The rod links the piston of an air cylinder to the yoke that carries the tool. Measure from its front end, which sits 2 mm deep in a 10.2 mm pocket in the yoke and is pulled in by an M6 screw reaching 12.4 mm into the rod.

The piston pack starts at 72 mm. Its front piece has a 6.1 mm bore and is 1.6 mm thick there. Behind it follow an O-ring 6 x 1, which seals on the rod between 73.6 and 74.9, and an M6 thread from 76.1 to 85. The pack is screwed on at 3 N m.

In between, the rod slides in a PTFE-lined 10 mm bush and a rubber seal with a wiper. Fully back, the wiper's lip is 11.6 mm from the front end. The seal goes on over the front end. Someone must be able to hold the rod while the yoke's screw is tightened to 5 N m. End impacts put about 1 kN through it. The yearly need is 5,000.

A seal and a lined bush run on this rod in unoiled air, so it needs a smooth surface that does not rust. I turn it from stainless steel 303, grind it centreless to 9.96 mm and polish it.

The shoulder at 72 mm takes the piston pack. Behind it stands a 12.5 mm stud whose first 3 mm stay plain, so the O-ring seals on a smooth shank and not on thread. Tightened to 3 N m, the M6 clamps with about 2.5 kN, more than the 1 kN of an impact.

Spanner flats 9 mm across hold the rod against the yoke's screw. They run out in a 3 mm radius that ends about 10 mm from the front, so they never reach the wiper at 11.6 mm. The radius and a 30° tip lift the seal's lips as the rod goes in. The front thread is 14.5 mm deep for a screw that enters 12.4 mm.

The part in CadQuery (millimetres):

```python
"""Piston rod."""

from math import radians, tan
import cadquery as cq

STROKE = 50
EXTENDED = 28.5
RUN_PLAY = 0.04  # off the rod's diameter
SEAL_LEAD_IN, SEAL_LEAD_ANGLE = 0.4, 30  # the tip's chamfer, off the radius and to the axis, which lifts the seal's lips
EDGE = 0.2
M6 = 6
TAP_DRILL = {M6: 5}
DRILL_POINT = 140
FRONT_HEAD_DEPTH = 12
ROD_CHAMFER = 0.5
ROD_THREAD, ROD_DRILL = 14.5, 18  # depths of the M6 thread in the front end and of its drilled hole
CAP_SPIGOT_L = 3
CUSHION_L = 3
ROD_D = 10
ROD_FLATS, ROD_FLATS_L = 9, 8.5  # spanner flats at the front end, which stay ahead of the wiper
ROD_FLATS_R = 3  # their run-out lifts the seal's lips as the rod goes in
STUD_L = 12.5
YOKE_GAP = 2  # to the housing when retracted; it can pinch, and belongs behind the machine's guard
YOKE_PILOT_DEPTH = 2
HOLDER_Y = FRONT_HEAD_DEPTH + CAP_SPIGOT_L + CUSHION_L + STROKE - EXTENDED
YOKE_Y = -YOKE_GAP - EXTENDED
ROD_Y = YOKE_Y - YOKE_PILOT_DEPTH
ROD_L = HOLDER_Y - ROD_Y


def turned(*corners):
    """A round piece about z, from the (diameter, z) corners of its half section."""
    return (
        cq.Workplane("XZ")
        .polyline([(d / 2, z) for d, z in corners])
        .close()
        .revolve(360, (0, 0, 0), (0, 1, 0))
    )


def tapped(d, thread, depth):
    """The room of a blind tapped hole up from z = 0, with the drill's point."""
    drill = TAP_DRILL[d]
    point = drill / 2 / tan(radians(DRILL_POINT / 2))
    return turned((0, 0), (d + 2 * EDGE, 0), (d, EDGE), (d, thread),
                  (drill, thread), (drill, depth), (0, depth + point))


d, end = ROD_D - RUN_PLAY, ROD_L + STUD_L
rod = turned((0, 0), (d - 2 * SEAL_LEAD_IN, 0), (d, SEAL_LEAD_IN / tan(radians(SEAL_LEAD_ANGLE))), (d, ROD_L - EDGE), (d - 2 * EDGE, ROD_L),
             (M6, ROD_L), (M6, end - ROD_CHAMFER), (M6 - 2 * ROD_CHAMFER, end), (0, end))
rod = rod.cut(tapped(M6, ROD_THREAD, ROD_DRILL))

flats_y = (ROD_FLATS + ROD_D) / 2
flats = (
    cq.Workplane("YZ")
    .pushPoints([(-flats_y, 0), (flats_y, 0)])
    .rect(ROD_D, 2 * (ROD_FLATS_L + ROD_FLATS_R))
    .extrude(ROD_D, both=True)
    .edges("|X")
    .fillet(ROD_FLATS_R)
)

result = rod.cut(flats)
```
